Between the live neck of a robot welding torch and its gas nozzle goes a piece that insulates one from the other, holds the nozzle and turns the gas downwards. Taking the top face of the nozzle's adaptor as zero, the adaptor has 12.5 mm of M25 x 1.5 inside thread, then a 23.5 mm bore down to -23; the neck's M18 x 1 stub reaches from a seat at +4 down to -6, and is 25 mm across a little above. Gas shoots sideways from four holes at -12 in a 12.9 mm stalk on the axis; the nozzle runs at about 200 C, a 200 N knock lands on it 71.5 mm below zero, and the yearly need is 600.

Heat, voltage and a knock all meet here, so the material is PPS-GF40. At 600 a year it is turned from bar, which saves a mould.

The M18 thread inside and M25 thread outside overlap, which keeps the piece short. The weakest section is the relief under the rim, 22.9 mm outside and 18 mm inside. The knock puts 14.3 Nm on it, or about 20 MPa.

A skirt continues to -20, 8 mm below the gas holes. The jets hit its 17 mm bore and turn down through the ring gap round the stalk, about 96 mm2. Outside, the skirt tapers from 22.5 to 20 mm to stay clear of the adaptor.

The 30 mm rim seats the adaptor and keeps metal from metal. Its top slopes to 25 mm to meet the neck. Two flats, 26 mm across, take a spanner.

CAD program (FreeCAD, mm):

```python
"""Baffle. Insulates the nozzle from the nozzle body and leads the gas into it."""

import FreeCAD as App
import Part
from FreeCAD import Vector

M18F = (18, 1)
M25F = (25, 1.5)
LONG_RELIEF = 2.5
TUBE_D = 25
BAFFLE_D, BAFFLE_AF, BAFFLE_RIM, BAFFLE_T = 30, 26, 2, 4
BAFFLE_THREAD, BAFFLE_L, BAFFLE_NOSE, BAFFLE_TAP = 11, 20, (20, 22.5), 12


def core(thread):
    """The tap drill of a thread."""
    return thread[0] - thread[1]


def relief(thread):
    """The root diameter of the undercut of an outside thread."""
    return thread[0] - 1.4 * thread[1]


profile = [
    (0, -BAFFLE_L),
    (BAFFLE_NOSE[0] / 2, -BAFFLE_L),
    (BAFFLE_NOSE[1] / 2, -BAFFLE_THREAD),
    (M25F[0] / 2, 1 - BAFFLE_THREAD),
    (M25F[0] / 2, -LONG_RELIEF),
    (relief(M25F) / 2, -LONG_RELIEF),
    (relief(M25F) / 2, 0),
    (BAFFLE_D / 2, 0),
    (BAFFLE_D / 2, BAFFLE_RIM),
    (TUBE_D / 2, BAFFLE_T),
    (0, BAFFLE_T),
]

# Two spanner flats
flats = [
    Part.makeBox(BAFFLE_AF, 2 * BAFFLE_AF, BAFFLE_T, Vector(x, -BAFFLE_AF, 0))
    for x in (-1.5 * BAFFLE_AF, BAFFLE_AF / 2)
]

points = [Vector(r, 0, z) for r, z in profile]
face = Part.Face(Part.makePolygon(points + points[:1]))
baffle = face.revolve(Vector(0, 0, 0), Vector(0, 0, 1), 360)

bore = Part.makeCylinder(core(M18F) / 2, BAFFLE_L + BAFFLE_T, Vector(0, 0, -BAFFLE_L))
counterbore = Part.makeCylinder(M18F[0] / 2, BAFFLE_TAP, Vector(0, 0, BAFFLE_T - BAFFLE_TAP))
baffle = baffle.cut(bore).cut(counterbore)
for flat in flats:
    baffle = baffle.cut(flat)

result = baffle
Part.show(result)
```
